When the front end of an underwater vehicle's dry hull is pushed home, a multi-pole connector mates out of sight. A pair of these pins must turn the end into line first. Each stands on a plastic support, in a seat 6.1 mm wide and 3 mm deep, with an M3 screw from behind that reaches 4.5 mm into it. Opposite is a bridge with a bore of 6.3 mm, whose mouth widens to 10.5 mm over 4 mm. Once home, the two faces are 9 mm apart. The pin must find the mouth at least 25 mm before home, and lie true in the bore before the hull's seals grip at 16 mm. Allow 20 N sideways at the tip. Twenty a year.

The length follows from the distances. A 40 mm pin, 3 mm deep in its seat, stands out by 37 mm. With 9 mm between the faces at home, its tip meets the funnel 28 mm early.

The nose tapers over 7 mm to a 2 mm tip, so it is caught up to 4.25 mm off centre. The full diameter starts 30 mm from the support's face. It passes the end of the funnel 17 mm before home, just ahead of the seals.

The pin is 6 mm across, with 0.3 mm of play in the bore. At 20 N across the tip, the threaded foot sees 20 × 37 / 20 mm³ = 37 MPa. Stainless 303 bears that easily, stays clean and turns well.

Drawn bar already has the diameter, so the lathe only works on the ends: the nose at one, an M3 thread 9 mm deep at the other.

CAD program (build123d, mm):

```python
"""Guide pin."""

import functools
from build123d import *

GUIDE_D = 6
GUIDE_L = 40
GUIDE_NOSE = (2, 7)
GUIDE_TAP = (9, 11)
CUT = Mode.SUBTRACT


def profile(*points):
    """Half section of a round piece, as (radius, z)."""
    with BuildSketch(Plane.XZ) as half:
        Polygon(*points, align=None)
    return half.sketch


@functools.cache
def drilled(d, depth, thread=None, thread_depth=None):
    """A blind hole with the drill's point, and its thread."""
    mouth = [(thread / 2, 0), (thread / 2, -thread_depth), (d / 2, -thread_depth)] if thread else [(d / 2, 0)]
    with BuildPart() as hole:
        revolve(profile((0, 0), *mouth, (d / 2, -depth), (0, -depth - 0.3 * d)))
    return hole.part


r, (tip, nose) = GUIDE_D / 2, GUIDE_NOSE
with BuildPart() as pin:
    revolve(profile((0, 0), (r - 0.3, 0), (r, 0.3), (r, GUIDE_L - nose), (tip / 2, GUIDE_L), (0, GUIDE_L)))
    add(drilled(2.5, GUIDE_TAP[1], 3, GUIDE_TAP[0]), rotation=(180, 0, 0), mode=CUT)

result = pin.part
```
